Left half of a toy dog's chest and foreleg, 300,000 a year. Datum: floor under the waist pin; x tailward, z up, "out" from the middle plane; mm.
- Right half: meets it in the middle. Two 1.7 screws at (x, z) (-21.8, 23.2) and (-8, 30.6) reach 4.3 in; recesses there are 3.7 wide, 0.6 deep.
- Head: rests on z 29.8, rising 30° behind x -22.5. Its lug there is 5.6 square, with a flange 8.6 wide below z 27.9. Pull: 90 N.
- Belly panel: top z 14, edge 7.7 out; rail 8.6 x 1.6 at (-9.2, 19.4), reaching 8.9 out. It closes the leg's inner side, 6.6 out.
- Waist pin: 1.5, upright at x 0, steadied between z 30.2 and 34.2. Chest ends at x 2.2.
- Sole: head 5 x 2.4 at (-20.6, 3.8), 8.6 to 13.8 out, with a key 0.9 square under its front end. Below it hangs a pawl 0.6 thick, raked 30° tailward, which needs 1 behind it to fold.
- Collar key: 2 x 1.7, at (-29, 27.6), tilted 26°.
- Keep down: switch, top z 18.75, x -18.3; contact, top z 25.25, x -9.2.

The shape is all curves and the volume is high, so I mould it in ABS with a 1.2 mm wall, drawn sideways from the middle plane. The leg stays open on its inner side, where the panel covers it. Pockets core it out, and a hole from below cores the middle toe, since thick toes would sink. That hole lies across the draw, so the mould needs a slide under the paw. The leg's outer wall is still about 2.7 mm thick at mid-height, over twice the chest's, and will sink: before this is made, the floor of the long pocket, now flat at 14.4 mm out, must follow the skin 1.2 mm inside it. The leg's front and back walls swell to about 2.4 and 2.9 mm there, since a pocket drawn sideways can't widen outward, and will sink too: they must run straight out from the panel's edge, with their skin 1.2 mm outside the pocket.

The neck ends in a deck 1.8 mm thick in front and 4 mm at its back, with half of a 5.7 mm square opening. The head's flange bears under it over 1.45 x 5.6 mm, so 45 N on this half is 5.5 MPa. The deck's back is over three times as thick as the chest's wall and will sink the side of the neck: before this is made, a wedge-shaped pocket must run outward from the opening's side, with 1.2 mm left above and below it. Both screws get 3.6 mm bosses with 1.35 mm pilots, and each boss stands 0.6 mm proud to locate the other half. They are blind, so no hole shows outside. The screws need pilots only 4.9 mm deep, but past those the bosses would be solid, and a 3.6 mm root would sink the 1.2 mm wall. So the pilots run on until 1.2 mm of skin is left, about 11 mm in at the front screw and 7 mm at the rear one, and each root is a ring about 1.25 mm thick. The pins that core them follow the skin at their tips, so they are keyed against turning, and sleeves round them push the bosses off. A ring as thick as the wall, and not the usual 60% of it, can still sink the skin faintly, so the mould gets a fine matt texture on the flank, which hides that.

A frame takes the panel's rail with 0.08 mm of play. A lug holds half of the waist pin's 1.6 mm bore. Two ribs reach in over the switch and the contact, so neither needs a fastener.

The model, in build123d, still without the changes to the long pocket's floor, the leg's front and back walls, and the deck:

```python
"""Chest left."""

import math
from functools import cache
from build123d import *

WALL = 1.2  # shells
DRAFT, LEAST_DRAFT = 1, 0.6
PLAY = 0.1  # a side, between moulded pieces
LEAD_IN = 0.3  # on pegs, tabs and the mouths of holes
FOOT = 0.45  # the paws stand on their soles, this far off the floor
PILOT_D, CLEAR_D, BOSS_D = 1.35, 1.85, 3.6
SWITCH_W = 3.7
SWITCH_H = 3.5
SWITCH_PITCH = 2.5
WAIST_PIN_D = 1.5
NECK_X, NECK_Z, NECK_RISE = -22.5, 29.8, 30  # the neck's joint lies under the collar and rises behind the head's seam
LUG_L = 5.6
LUG_W = 5.6
DECK_Z = 28
CHEST_END = 2.2  # inside the rump
CHEST_LUG_Z, RUMP_LUG_Z, PIN_LUG_L = 30.4, 34.2, 4  # undersides of the lugs that the waist pin runs through
RIB_T = 1.15
CHEST_SCREWS = [(-21.8, 23.2), (-8, 30.6)]  # x, z; put in from the right side
TUBE_D, TUBE_BORE, TUBE_FLOOR, BOSS_SPIGOT = 5.3, 3.5, 1.7, 0.6
LEG_SEAM, SEAM_R = [(0.5, 15.4), (-3, 15), (-6, 14.6), (-9, 14), (-11, 12.9), (-12, 11.2), (-12.4, 9.2), (-12.6, 7.6)], 0.15
SPLAY = 2
STRIP_T = 1.45
ARCH_R = 1.5
CHEST_BELLY, CHEST_ARCH, CHEST_PLATE = 12.8, 6.6, (-18, 2, 7.7)  # underside, half width between the legs, (front, back, half width)
CHEST_FLOOR = CHEST_BELLY + WALL
HOUSING_L = 8.6
RAIL_Z = 18.6
RAIL_T = 1.6
FRONT_WINDOW = [(-20, CHEST_FLOOR), (-20.5, 9.8), (-21.2, 6.2), (-24.2, 5.5), (-25.1, 3.2), (-23.7, 0.6), (-17.4, 0.6), (-16.2, 3), (-14.2, 10.3),
                (-13.6, CHEST_FLOOR)]
FRONT_POCKETS = [([(-19, 16), (-19.7, 9.8), (-20.6, 3), (-16.9, 3), (-14.9, 10.3), (-14.4, 16)], 14.4),
                 ([(-23.9, 4.8), (-23.9, 2.6), (-17.2, 2.6), (-17.2, 4.8)], 16)]
FRONT_TOE = ((-26.1, -13.5), 2.4, 5)
SOLE_X = (-20.6, 20.6)  # the pawls' roots
SOLE_Y, SOLE_W, PAWL_T, PAWL_RAKE, PAWL_FOLD = 8.6, 5.2, 0.6, 30, 1
SOLE_L, SOLE_Z, SOLE_TOP, SOLE_KEY = 5, 2.6, 5, 0.9  # its head is keyed inside the paw, and the panel shuts it in
WELL_X = -9.2
CONTACT_T = 0.15
CONTACT_Y = 6.55
CONTACT_Z = 13.8
BEND_R = 0.6
TAG_W = 2
TAG_BEND = 10.7
TAG_TOP = CONTACT_Z + TAG_BEND + BEND_R + CONTACT_T
SWITCH_X = -18.3
SWITCH_Z = CHEST_FLOOR + 1.25
SWITCH_TOP = SWITCH_Z + SWITCH_H
LEDGE_Y, LEDGE_Z = 2.4, 27.6  # a ledge for the motor's leads, in the right half only
PIVOT_TOP = CHEST_LUG_Z - 0.2
COLLAR_AT = (-20, 0, 32.9)
COLLAR_TILT = 26
COLLAR_R = 10.4
KEY_L, KEY_W, KEY_H = 1.2, 2, 1.7  # inside the throat, keeps the buckle in front


def egg(centre, radii, blend, full=2, back=None):
    """An ellipsoid, squarer as full rises over 2, with a radius of its own toward the tail. Off the middle it stands on both sides."""
    (cx, cy, cz), (front, ry, rz) = centre, radii

    def away(x, y, side, z):
        rx = back if back and x > cx else front
        u, v, w = abs(x - cx) / rx, abs(side - cy if cy else y) / ry, abs(z - cz) / rz
        a, b, c = u ** (full - 1), v ** (full - 1), w ** (full - 1)
        total = a * u + b * v + c * w + 1e-12
        return (total - total ** (1 - 1 / full)) / (math.hypot(a / rx, b / ry, c / rz) + 1e-12)
    return away, blend


def limb(start, end, blend):
    """A tapered rod with round ends, from one (x, y, z, radius) to another."""
    (x0, y0, z0, r0), length = start, math.dist(start[:3], end[:3])
    ax, ay, az, taper = ((b - a) / length for a, b in zip(start, end))
    lean = taper / math.sqrt(1 - taper ** 2)

    def away(x, y, side, z):
        px, py, pz = x - x0, (side if y0 or ay else y) - y0, z - z0
        along = px * ax + py * ay + pz * az
        off = math.sqrt(abs(px * px + py * py + pz * pz - along * along))
        foot = min(max(along + off * lean, 0), length)
        return math.hypot(off, along - foot) - r0 - taper * foot
    return away, blend


def arch(half, top, blend):
    """Carves the gap between the legs."""
    def away(x, y, side, z):
        u, v = side - half - math.tan(math.radians(SPLAY)) * (top - z) + ARCH_R, z - top + ARCH_R
        return math.hypot(max(u, 0), max(v, 0)) + min(max(u, v), 0) - ARCH_R
    return away, -blend


def trim(normal, at, blend):
    """Carves away all that lies beyond a plane."""
    nx, ny, nz = normal
    return (lambda x, y, side, z: at - nx * x - ny * y - nz * z), -blend


def depth(masses, x, y, z):
    """How far a point lies outside the blended masses."""
    side, total = math.hypot(y, 0.5), 1e3
    for away, blend in masses:
        sign = 1 if blend > 0 else -1
        a, b, reach = sign * total, away(x, y, side, z), abs(blend)
        total = sign * (min(a, b) - max(reach - abs(a - b), 0) ** 3 / (6 * reach * reach))
    return total


def on_skin(masses, start, way, inset=0):
    """Where a line from a point inside comes out of the masses."""
    (x, y, z), (dx, dy, dz) = start, way

    def outside(t):
        return depth(masses, x + dx * t, y + dy * t, z + dz * t) + inset
    a, at_a = 0, outside(0)
    while (at_b := outside(b := a + min(max(-at_a, 0.4), 4))) < 0:
        a, at_a = b, at_b
    while abs(at_c := outside(c := (a * at_b - b * at_a) / (at_b - at_a))) > 1e-4:
        a, at_a, b, at_b = (c, at_c, b, at_b / 2) if at_c < 0 else (a, at_a / 2, c, at_c)
    return Vector(x + dx * c, y + dy * c, z + dz * c)


def faired(rows, count):
    """So many rows at even steps along the cubic B-spline that the given rows control."""
    rows = [[2 * a - b for a, b in zip(rows[0], rows[1])], *rows, [2 * a - b for a, b in zip(rows[-1], rows[-2])]]
    for k in range(count):
        place = k * (len(rows) - 3) / (count - 1)
        i = min(int(place), len(rows) - 4)
        t = place - i
        weights = ((1 - t) ** 3, 3 * t ** 3 - 6 * t * t + 4, -3 * t ** 3 + 3 * t * t + 3 * t + 1, t ** 3)
        yield [sum(w * v for w, v in zip(weights, column)) / 6 for column in zip(*rows[i:i + 4])]


def closed(points):
    return Wire([Edge.make_spline(points, periodic=True, parameters=list(range(len(points) + 1)))])


def sculpt(masses, spine, rings, points, plane=Plane.XY, inset=0, crowd=0):
    """A loft through rings round a spine of (x, y, z, rise): each is where a cone about the plane's normal meets the skin.
    The first and the last are flat. An even number of rings that doesn't end in 8 keeps the loft free of ripples."""
    turns = [t + crowd * math.sin(t) for t in (math.tau * k / points + 0.6 for k in range(points))]
    sections = []
    for *centre, rise in faired(spine, rings):
        ways = (plane.x_dir * math.cos(t) + plane.y_dir * math.sin(t) + plane.z_dir * math.tan(math.radians(rise)) for t in turns)
        sections.append([on_skin(masses, centre, tuple(way.normalized()), inset) for way in ways])
    for i in (0, -1):
        height = sum(p.dot(plane.z_dir) for p in sections[i]) / points
        sections[i] = [p + plane.z_dir * (height - p.dot(plane.z_dir)) for p in sections[i]]
    return Solid.make_loft([closed(ring) for ring in sections[::-1]])


def left_only(masses):
    """The masses with nothing added on the right, and rounded off a little past the middle."""
    def left(away):
        return lambda x, y, side, z: away(x, y, side if y < 0 else 0.5, z)
    return [(left(away), blend) for away, blend in masses] + [trim((0, 1, 0), 7, 4)]


DOWN = (0, 0, -1)
RIBCAGE = [egg((-6.8, 0, 21.8), (16.3, 10.3, 12.3), 1, 2.6, 14.9),
           egg((-18.9, 0, 23.8), (9, 10.4, 9.9), 4, 2.2),  # breast
           egg((-19, 0, 17.8), (4.8, 11, 4.8), 1.5, 2.4),  # brisket
           limb((-17.5, 0, 28, 9.8), (-20.5, 0, 34, 10.7), 2)]  # neck
FORELEG = [egg((-17.1, 8.9, 20.5), (6.6, 6.5, 8.7), 6),  # shoulder
           limb((-16.5, 11.9, 14.4, 5), (-17.9, 12.8, 3.6, 4.5), 4)]
FOREPAW = [limb((-17, 9.6, 12.5, 3.6), (-19, 9.8, 3.5, 3.5), 1.5),  # inner side of the leg
           egg((-20.8, 12.3, 2.9), (4.6, 4.8, 3.7), 2.5),
           egg((-21.6, 16.2, 3.7), (3.4, 2.2, 3.1), 2, 2.2, 4.5),  # three toes
           egg((-24.9, 13.5, 3.6), (4.1, 2.8, 3.3), 0.8, 2.2, 6),
           limb((-23.6, 13.4, 4.4, 2.4), (-19, 13, 4.7, 2.5), 0.6),  # its instep
           egg((-22.6, 8.9, 3.2), (3.9, 2.4, 3.4), 0.7, 2.2, 5)]
CHEST = left_only([*RIBCAGE, trim(DOWN, -12.6, 2), *FORELEG, *FOREPAW, arch(CHEST_ARCH, CHEST_BELLY, 1.2), trim(DOWN, 0.2, 1.5)])
CHEST_SPINE = [(-21, -12.6, 3.4, -75), (-21, -12.6, 3.4, -52), (-21, -12.6, 3.4, -34), (-21, -12.6, 3.4, -21), (-21, -12.6, 3.4, -9), (-20.6, -12.6, 3.4, 3),
               (-20, -12.6, 3.5, 15), (-19.3, -12.6, 4, 26), (-18.3, -12.4, 5.5, 24), (-17.5, -12, 9, 0), (-17, -11.7, 13, -20), (-16.5, -11, 18, -38),
               (-16, -10, 22, -45), (-15, -8, 23, -40), (-14, -6, 23, -27), (-13, -4, 23, -10), (-13, -2, 24, 12), (-14, -1, 25, 32), (-17, 0, 28, 50),
               (-19, 1, 32, 68), (-20, 2, 33, 85)]
CHEST_ROOM_SPINE = [(-16.5, -6, 13.6, 0), (-16, -5, 16, -1), (-15, -4, 18.5, -1), (-14, -3, 21, 0), (-14, -2, 24, 12), (-14, -1, 25, 32), (-17, 0, 28, 50),
                    (-19, 1, 32, 68), (-20, 2, 33, 85)]
SOLE_PLANE = Plane((0, -12, FOOT), (1, 0, 0), (0, -math.tan(math.radians(DRAFT)), 1))  # the paws' undersides have draft
LOW = (Align.CENTER, Align.CENTER, Align.MIN)
COLLAR = Location(COLLAR_AT, (0, -COLLAR_TILT, 0))


def span(x0, x1, y0, y1, mode=Mode.ADD):
    """A rectangle from side to side, in the open sketch."""
    with Locations(((x0 + x1) / 2, (y0 + y1) / 2)):
        Rectangle(abs(x1 - x0), abs(y1 - y0), mode=mode)


def rod(places, d, start, end, taper=0, mode=Mode.ADD, plane=Plane.XY):
    """Round posts or holes in the open part, from start to end along the plane's normal; d at the start."""
    with BuildSketch(plane.offset(start)) as rounds:
        with Locations(*places):
            Circle(d / 2)
    extrude(rounds.sketch, end - start, taper=taper, mode=mode)


def cones(places, d0, d1, start, end, mode, plane):
    (low, low_d), (high, high_d) = sorted(((start, d0), (end, d1)))
    with Locations(plane.offset(low)), Locations(*places):
        Cone(low_d / 2, high_d / 2, high - low, align=LOW, mode=mode)


def pegs(places, d, root, tip, plane=Plane.XY, lead=LEAD_IN):
    """Round pegs in the open part, with a lead-in at the tip."""
    shoulder = tip - math.copysign(lead, tip - root)
    rod(places, d, root, shoulder, plane=plane)
    cones(places, d, d - 2 * lead, shoulder, tip, Mode.ADD, plane)


def socket(x, length, z, height, y, play):
    """Leaves a frame standing in the open room of a left shell: it takes a tab that comes from the middle."""
    with BuildPart(mode=Mode.PRIVATE) as frame:
        with BuildSketch(Plane.XZ.offset(y)):
            span(x - RIB_T, x + length + RIB_T, z - RIB_T, z + height + RIB_T)
        extrude(amount=10, taper=-LEAST_DRAFT)
        with BuildSketch(Plane.XZ.offset(y)):
            span(x - play, x + length + play, z - play, z + height + play)
        extrude(amount=10, taper=LEAST_DRAFT, mode=Mode.SUBTRACT)
    add(frame.part, mode=Mode.SUBTRACT)


def groove(path, radius, inside):
    """A round groove along points of the skin, half sunk into it."""
    rings = []
    for k, centre in enumerate(path):
        along = (path[min(k + 1, len(path) - 1)] - path[max(k - 1, 0)]).normalized()
        across = along.cross(centre - inside).normalized()
        rings.append(closed([centre + (across.cross(along) * math.cos(t * math.tau / 8) + across * math.sin(t * math.tau / 8)) * radius for t in range(8)]))
    return Solid.make_loft(rings)


def neck_line(lift=0):
    """The joint between chest and head, from front to back, as (x, z)."""
    return [(NECK_X - 25, NECK_Z + lift), (NECK_X, NECK_Z + lift), (NECK_X + 20, NECK_Z + lift + 20 * math.tan(math.radians(NECK_RISE)))]


def leg_window(corners, play=0):
    """The outline of a leg's inner face."""
    with BuildSketch(Plane.XZ) as window:
        Polygon(*corners, align=None)
        fillet(window.vertices().filter_by_position(Axis.Y, -5, 11), 1.6)
        if play:
            offset(amount=play, kind=Kind.INTERSECTION)
    return window.sketch


def arch_section(half, belly, grow=0):
    """The gap between the legs, seen from the front."""
    spread = (belly + 1) * math.tan(math.radians(SPLAY))
    return [(-half - grow - spread, -1), (half + grow + spread, -1), (half + grow, belly), (-half - grow, belly)]


def pawl_face(z, side):
    """The pawl's front (-1) or back (1) at this height, as (x, z)."""
    rake = math.radians(PAWL_RAKE)
    return (SOLE_Z - z) * math.tan(rake) + side * PAWL_T / 2 / math.cos(rake), z


def sole_head():
    """A sole's head, seen from the side: from behind the pawl, over the top and round its key."""
    half, key = SOLE_L / 2, SOLE_Z - SOLE_KEY
    return [(half, SOLE_Z), (half, SOLE_TOP), (-half, SOLE_TOP), (-half, key), (SOLE_KEY - half, key), (SOLE_KEY - half, SOLE_Z), pawl_face(SOLE_Z, -1)]


def leg_seats(window, half, belly, pockets, toe, sole_x):
    """Cuts the rebate for the panel, the pockets behind it, the toe's core and the seat for the sole into the open shell."""
    with BuildPart() as rebate:
        extrude(leg_window([(x, z if z > 1 else -2) for x, z in window], PLAY), 12, both=True)  # open below
        with BuildSketch(Plane.YZ):
            Polygon(*arch_section(half, belly + 2, STRIP_T), align=None)
        extrude(amount=40, both=True, mode=Mode.INTERSECT)
    add(rebate.part, mode=Mode.SUBTRACT)
    for corners, reach in pockets:
        with BuildSketch(Plane.XZ.offset(1)) as hollow:
            Polygon(*corners, align=None)
            fillet(hollow.vertices(), 0.8)
        extrude(hollow.sketch, reach - 1, dir=(0, -1, 0), taper=DRAFT, mode=Mode.SUBTRACT)
    at, d, height = toe
    rod([at], d, 0, height, DRAFT, Mode.SUBTRACT)
    with BuildSketch(Plane.XZ.offset(half)) as seat:
        neck, heel = pawl_face(SOLE_Z, 1)[0] + PAWL_FOLD / 2, pawl_face(0, 1)[0] + PAWL_FOLD
        with Locations((sole_x, 0)):
            Polygon(*sole_head(), pawl_face(-1, -1), (heel, -1), (heel, 2 * FOOT), (neck, SOLE_Z - 0.5), (neck, SOLE_Z), align=None)
        offset(amount=PLAY, kind=Kind.INTERSECTION)
    extrude(seat.sketch, SOLE_Y + SOLE_W + PLAY - half, dir=(0, -1, 0), taper=LEAST_DRAFT, mode=Mode.SUBTRACT)


def screw_holes(screws, right):
    """The left shell has bosses with a spigot; the right has the tubes that take the spigots and sink the heads."""
    if right:
        rod(screws, BOSS_D + PLAY, -1, BOSS_SPIGOT, mode=Mode.SUBTRACT, plane=Plane.XZ)
        rod(screws, CLEAR_D, 0, TUBE_FLOOR + 1, mode=Mode.SUBTRACT, plane=Plane.XZ)
        rod(screws, TUBE_BORE, TUBE_FLOOR, 18, -LEAST_DRAFT, Mode.SUBTRACT, Plane.XZ)
    else:
        pegs(screws, BOSS_D, 0, -BOSS_SPIGOT, Plane.XZ)
        for screw in screws:  # the pilots run on past the screws to the room's wall, so that no solid root sinks the skin
            with BuildPart() as pilot:
                add(chest_room())
                rod([screw], PILOT_D, -BOSS_SPIGOT, 18, mode=Mode.INTERSECT, plane=Plane.XZ)
            add(pilot.part, mode=Mode.SUBTRACT)


@cache
def chest_skin():
    with BuildPart() as skin:
        add(sculpt(CHEST, CHEST_SPINE, 80, 96, crowd=0.4))
        split(bisect_by=SOLE_PLANE)
        with BuildSketch(Plane.XZ) as side:
            Polygon((NECK_X - 25, -3), (CHEST_END, -3), (CHEST_END, neck_line()[-1][1]), *neck_line()[::-1], align=None)
        extrude(side.sketch, 25, taper=DRAFT, mode=Mode.INTERSECT)
        inside, line = Vector(-17, -8, 14), Edge.make_spline([Vector(-19, y, z) for y, z in LEG_SEAM])
        add(groove([on_skin(CHEST, line @ (k / 19), (-1, 0, 0)) for k in range(20)], SEAM_R, inside), mode=Mode.SUBTRACT)
    return skin.part


@cache
def chest_room():
    with BuildPart() as room:
        add(sculpt(left_only(RIBCAGE + FORELEG), CHEST_ROOM_SPINE, 26, 72, inset=WALL))
        deck_end = NECK_X + LUG_L / 2 + 1
        roof = neck_line(-1.5)
        with BuildSketch(Plane.XZ.offset(-1)) as side:
            Polygon((-40, CHEST_FLOOR), (8, CHEST_FLOOR), (8, roof[2][1]), roof[2],
                    (deck_end, roof[1][1] + (deck_end - NECK_X) * math.tan(math.radians(NECK_RISE))), (deck_end, DECK_Z), (-40, DECK_Z), align=None)
        extrude(side.sketch, 25, taper=DRAFT, mode=Mode.INTERSECT)
        with BuildSketch(Plane.XZ.offset(-2)) as lug:  # for the waist pin
            span(-PIN_LUG_L / 2, PIN_LUG_L, CHEST_LUG_Z, 40)
        extrude(lug.sketch, 12, taper=-LEAST_DRAFT, mode=Mode.SUBTRACT)
        with BuildSketch(Plane.XZ.offset(SWITCH_PITCH + 0.8)) as web:  # hangs from the front boss, and holds the switch back and down
            face = SWITCH_X - SWITCH_W / 2 - PLAY
            span(face - RIB_T, face, SWITCH_TOP - 1.5, CHEST_SCREWS[0][1] - 1)
            span(face, SWITCH_X, SWITCH_TOP + PLAY, SWITCH_TOP + PLAY + RIB_T)
        extrude(web.sketch, 14, taper=-LEAST_DRAFT, mode=Mode.SUBTRACT)
        with BuildSketch(Plane.XZ.offset(CONTACT_Y - 0.4)) as rib:  # holds the contact down
            span(WELL_X - TAG_W, WELL_X + TAG_W, TAG_TOP + 2 * PLAY, TAG_TOP + 2 * PLAY + RIB_T)
        extrude(rib.sketch, 6, taper=-LEAST_DRAFT, mode=Mode.SUBTRACT)
        socket(WELL_X - HOUSING_L / 2, HOUSING_L, RAIL_Z, RAIL_T, CHEST_PLATE[2] + 1.5 * PLAY, 0.08)
    return room.part


right = False

with BuildPart() as shell:
    add(chest_skin())
    with BuildPart(mode=Mode.SUBTRACT):
        add(chest_room())
        rod(CHEST_SCREWS, TUBE_D if right else BOSS_D, -2, 18, -LEAST_DRAFT, Mode.SUBTRACT, Plane.XZ)
        if right:
            with BuildSketch(Plane.XZ.offset(LEDGE_Y)) as ledge:
                span(-1.5, 1.5, LEDGE_Z, LEDGE_Z + RIB_T)
            extrude(ledge.sketch, 8, taper=-LEAST_DRAFT, mode=Mode.SUBTRACT)
    with BuildSketch(Plane.XZ.offset(-1)) as seat:  # for the panel
        span(FRONT_WINDOW[0][0] - 1.3 * PLAY, 8, 8, CHEST_FLOOR + 2.3)
    extrude(seat.sketch, 1 + CHEST_PLATE[2] + PLAY, taper=LEAST_DRAFT, mode=Mode.SUBTRACT)
    leg_seats(FRONT_WINDOW, CHEST_ARCH, CHEST_BELLY, FRONT_POCKETS, FRONT_TOE, SOLE_X[0])
    with Locations((NECK_X, 0, DECK_Z - 1)):
        Box(LUG_L + PLAY, LUG_W + PLAY, 8, align=LOW, mode=Mode.SUBTRACT)
    with Locations(COLLAR * Pos(-COLLAR_R, 0, -KEY_H / 2)):
        Box(2 * (KEY_L + PLAY), KEY_W + PLAY, KEY_H + PLAY, mode=Mode.SUBTRACT)
    rod([(0, 0)], WAIST_PIN_D + PLAY, PIVOT_TOP, RUMP_LUG_Z, mode=Mode.SUBTRACT)
    screw_holes(CHEST_SCREWS, right)
    if right:
        mirror(about=Plane.XZ, mode=Mode.REPLACE)

result = shell.part
```
